Each of two buffer baths in an electrophoresis cell has a bare platinum wire, 0.3 mm thick, running midway between two gels 316 mm wide. Design one support that serves both baths, 2,000 a year. In the upper bath it stands on a floor 304 mm long between end walls; the bath's side panels are notched down to 17 mm above that floor, and buffer passes to the gels over an edge at 19 mm. In the lower bath it hangs from a ceiling: the buffer's surface is 4 mm below the ceiling and the tray's floor 19 mm below. The wire must stay submerged in both, span at least 90 % of the gel's width and face both gels along most of its length. The buffer is at pH 8 to 9 and up to 55 °C.

A solid rib would hide the wire from one gel or the other, so the support is a comb: a 5 mm spine with five legs, each 12 mm wide. It is routed from 5 mm acrylic, the same material as the floors, and is cemented to them by its spine.

The wire passes through a 3 mm hole in each leg, 12 mm from the spine's edge. That puts it 8 mm under the lower bath's surface and 7 mm below the upper bath's overflow edge, so one part suits both.

The outer holes are 288 mm apart, which is 91 % of the gel's width. Four gaps of 60 mm leave the wire open to both sides. At 300 mm long and 16 mm high, the part clears the end walls and stays below the notched panels. The gaps' 4 mm corner radii suit the router and spare the legs a sharp root.

CAD program (FreeCAD, mm):

```python
"""Wire carrier. A spine with five legs, between which the wire lies open to both gels."""

import FreeCAD as App
import Part
from FreeCAD import Vector

SHEET = 5
CARRIER_L, CARRIER_H, SPINE_H, LEG_W, LEG_R = 300, 16, 5, 12, 4
LACE_D, LACE_AT, LACE_PITCH, LACES = 3, 12, 72, 5

carrier = Part.makeBox(CARRIER_L, CARRIER_H, SHEET, Vector(-CARRIER_L / 2, 0, -SHEET / 2))

window_w = LACE_PITCH - LEG_W
window = Part.makeBox(window_w, 2 * (CARRIER_H - SPINE_H), SHEET, Vector(-window_w / 2, SPINE_H, -SHEET / 2))
upright = [e for e in window.Edges if e.BoundBox.ZLength > SHEET / 2]
window = window.makeFillet(LEG_R, upright)
windows = [window.translated(Vector((i - (LACES - 2) / 2) * LACE_PITCH, 0, 0)) for i in range(LACES - 1)]

laces = [
    Part.makeCylinder(LACE_D / 2, SHEET, Vector((i - (LACES - 1) / 2) * LACE_PITCH, LACE_AT, -SHEET / 2))
    for i in range(LACES)
]

carrier = carrier.cut(windows + laces)

result = carrier
Part.show(result)
```
